Design the part that stiffens the corner between an upright post and the base beam of a wheeled robot.

1. The datum is the corner where the post's inner face meets the beam's top, at 90 degrees. Both have a 6 mm T-slot in the same vertical plane, which takes M5 slot nuts at any place.
2. Across that plane there is room for 11 mm to the front, where a bracket sits, and 15 mm to the rear, where a deck begins.
3. Along the beam there are 195 mm to the middle, where the opposite corner's share begins. Up the post a shelf comes at 380 mm.
4. A 100 N sideways push on the handle puts 31 N m on each corner.
5. Screws must be reachable from the open side with a plain key. Humid air.
6. Twenty a year.

I use a diagonal of 20 x 20 slotted profile: it fits the 26 mm of room and needs only a saw and a drill. Both ends are mitred at 45 degrees, so they lie flat on post and beam. Clear anodising suits the humid air.

The ends meet the faces 119 mm from the corner, which makes the axis 168 mm long. The brace's line then passes 119/√2 = 84 mm from the corner. If it took the whole 31 N m it would carry 370 N, of which 260 N acts along each face. One M5 screw tightened to 3 N m clamps with about 3 kN. A pull in the brace takes 260 N off that, and the rest holds some 410 N by friction.

Each screw stands square to its mitre. An 11.5 mm counterbore from the open side leaves a seat 4 mm thick, and a key reaches straight in. A hardened washer 11 mm wide and 1 mm thick goes under the head. With no washer, in a 9 mm counterbore that leaves 5 mm, half the head would hang over the profile's own slot, and the rest would bear on some 14 mm², which 3 kN presses with 210 MPa, while 6063-T6 yields from 170 MPa. The washer bears on about 25 mm², at 120 MPa.

CAD program (build123d, mm):

```python
"""Brace. The origin is the middle of its axis, which runs along z; the corner of post and beam lies 84 mm from it toward -x."""

import math
from functools import cache
from build123d import *

CLEAR = {2: 2.4, 2.5: 2.9, 3: 3.4, 4: 4.5, 5: 5.5, 6: 6.6, 8: 9}
CELL, BEAM, PROFILE_R, WEB = 20, 40, 1, 1.4
SLOT_W, SLOT_LIP, SLOT_ROOM, SLOT_DEPTH, CORE_D = 6, 2, 12, 6.2, 4.2
SLOT = CELL / 2
COUNTERBORE_D = 11.5  # takes a hardened washer 11 x 1 under the screw's head
BRACE_RUN, BRACE_SEAT = 119, 4
BRACE_L = BRACE_RUN * math.sqrt(2)
Z = Vector(0, 0, 1)
ON_END = (Align.CENTER, Align.CENTER, Align.MIN)
CUT = Mode.SUBTRACT


def at(origin, z=Z, x=None):
    """A place with its z axis, and if it matters its x axis, along the given ways."""
    return Plane(Vector(*origin), x_dir=x, z_dir=z).location


def rods(d, points, along, length, mode=Mode.ADD):
    with Locations(*[at(p, along) for p in points]):
        Cylinder(d / 2, length, align=ON_END, mode=mode)


def holes(d, points, along, depth):
    rods(d, points, along, depth, CUT)


@cache
def profile_section(size):
    half, neck = size / 2, SLOT - SLOT_DEPTH - WEB / math.sqrt(2)
    shoulder = SLOT_DEPTH - (SLOT_ROOM / 2 - neck)
    side = [(half, SLOT_W / 2), (half - SLOT_LIP, SLOT_W / 2), (half - SLOT_LIP, SLOT_ROOM / 2), (half - shoulder, SLOT_ROOM / 2), (half - SLOT_DEPTH, neck)]
    rows = (0,) if size == CELL else (-SLOT, SLOT)
    with BuildSketch() as sketch:
        RectangleRounded(size, size, PROFILE_R)
        for y in rows:
            with PolarLocations(0, 4):
                Polygon(*[(x, y + v) for x, v in side], *[(x, y - v) for x, v in side[::-1]], align=None, mode=CUT)
        with Locations(*[(x, y) for x in rows for y in rows]):
            Circle(CORE_D / 2, mode=CUT)
        if size == BEAM:
            void = [(18, 2.5), (16.5, 2.5), (13, 6), (0, 6)]
            with PolarLocations(0, 4):
                Polygon(*void, *[(x, -y) for x, y in void[::-1]], align=None, mode=CUT)
    return sketch.sketch


with BuildPart() as part:
    extrude(profile_section(CELL), BRACE_L / 2 + CELL, both=True)
    for s in (-1, 1):
        end, out = Z * (s * BRACE_L / 2), Vector(-1, 0, s).normalized()
        split(bisect_by=Plane(end, z_dir=out), keep=Keep.BOTTOM)
        holes(CLEAR[5], [end], -out, CELL)
        holes(COUNTERBORE_D, [end - out * BRACE_SEAT], -out, CELL)

result = part.part
```
